Under the 6 mm plate of a robot tool, eight separate air or vacuum lines must each split in two, one branch to the left and one to the right. The lines come down through a window in the plate, at 0, 6, 12 and so on to 42 mm along a straight row, and every connection is a barbed fitting with an M3 thread 3 mm long and a hexagon 4 mm across flats. The window begins 4 mm before the first line and ends 14 mm past the last, and the plate is free to hold on to for 28 mm before it and 25 mm beyond it. Pressure is 0.5 MPa, pushing a hose on may press with 20 N, and 40 are wanted a year.

Eight loose tees would need eight fixings, so I put them in one bar of 6061, 12 x 10 x 77, milled and drilled. Each tee is a 2.5 hole straight across, tapped M3 at both ends, with a tapped inlet from above that runs on as a 1.5 hole.

The width of 12 comes from the threads. The side threads are 3.5 deep, which leaves 5 between them, and the 3 mm inlet thread stands over that gap with 1 to spare each side. At the 6 mm pitch, 3 mm of metal separates neighbouring lines, and the hexagons' corners clear each other by 1.4.

One end is enough to hold the bar by, so two M3 threads sit 10 and 25 before the first line. A push of 20 N on the last inlet drives the bar away from the plate and bends it most at the nearer screw, with 20 x 52 = 1040 N mm. Beside the 3 mm hole the section has 9 x 10² / 6 = 150 mm³, so that is 7 MPa, under 10 MPa.

CAD program (FreeCAD, mm):

```python
"""Air distributor. Eight separate tees: each takes one line from above, and feeds one hose to each half of the tool.

The origin is the middle of the tool plate's top face, with z up: the row of lines runs along y at x = -35,
the first line is at y = 0, and the bar's top is at z = -6, under the plate.
"""

import FreeCAD as App
import Part
from FreeCAD import Vector

DOWN = Vector(0, 0, -1)
PX = Vector(1, 0, 0)
BOTH = (-1, 1)
PITCH = {2: 0.4, 2.5: 0.45, 3: 0.5, 4: 0.7, 5: 0.8, 6: 1, 8: 1.25, 10: 1.5, 12: 1.75, 14: 2, 16: 2}
TOOL_T = 6
DISTRIBUTOR, DISTRIBUTOR_X, DISTRIBUTOR_Y, DISTRIBUTOR_SCREWS = (12, 10), -35, (-30, 47), (-25, -10)
GALLERIES, GALLERY_Z = [6 * k for k in range(8)], -12
PORT_THREAD = 3.5


def holes(shape, points, way, d, depth):
    return shape.cut([Part.makeCylinder(d / 2, depth, p, way) for p in points])


def tap_drill(m):
    return round(m - PITCH[m] + 0.001, 1)


def blind_threads(shape, points, way, m, depth):
    shape = holes(shape, points, way, m, depth)
    return holes(shape, points, way, tap_drill(m), depth + 2 * PITCH[m])


def gallery_outlets(side):
    return [Vector(DISTRIBUTOR_X + side * DISTRIBUTOR[0] / 2, y, GALLERY_Z) for y in GALLERIES]


def gallery_inlets():
    return [Vector(DISTRIBUTOR_X, y, -TOOL_T) for y in GALLERIES]


width, height = DISTRIBUTOR
distributor = Part.makeBox(
    width,
    DISTRIBUTOR_Y[1] - DISTRIBUTOR_Y[0],
    height,
    Vector(DISTRIBUTOR_X - width / 2, DISTRIBUTOR_Y[0], -TOOL_T - height),
)
distributor = holes(distributor, [Vector(DISTRIBUTOR_X, y, -TOOL_T) for y in DISTRIBUTOR_SCREWS], DOWN, 3, height)
distributor = holes(distributor, gallery_outlets(-1), PX, tap_drill(3), width)
for s in BOTH:
    distributor = holes(distributor, gallery_outlets(s), Vector(-s, 0, 0), 3, PORT_THREAD)
distributor = blind_threads(distributor, gallery_inlets(), DOWN, 3, PORT_THREAD)
distributor = holes(distributor, gallery_inlets(), DOWN, 1.5, -TOOL_T - GALLERY_Z)

result = distributor
Part.show(result)
```
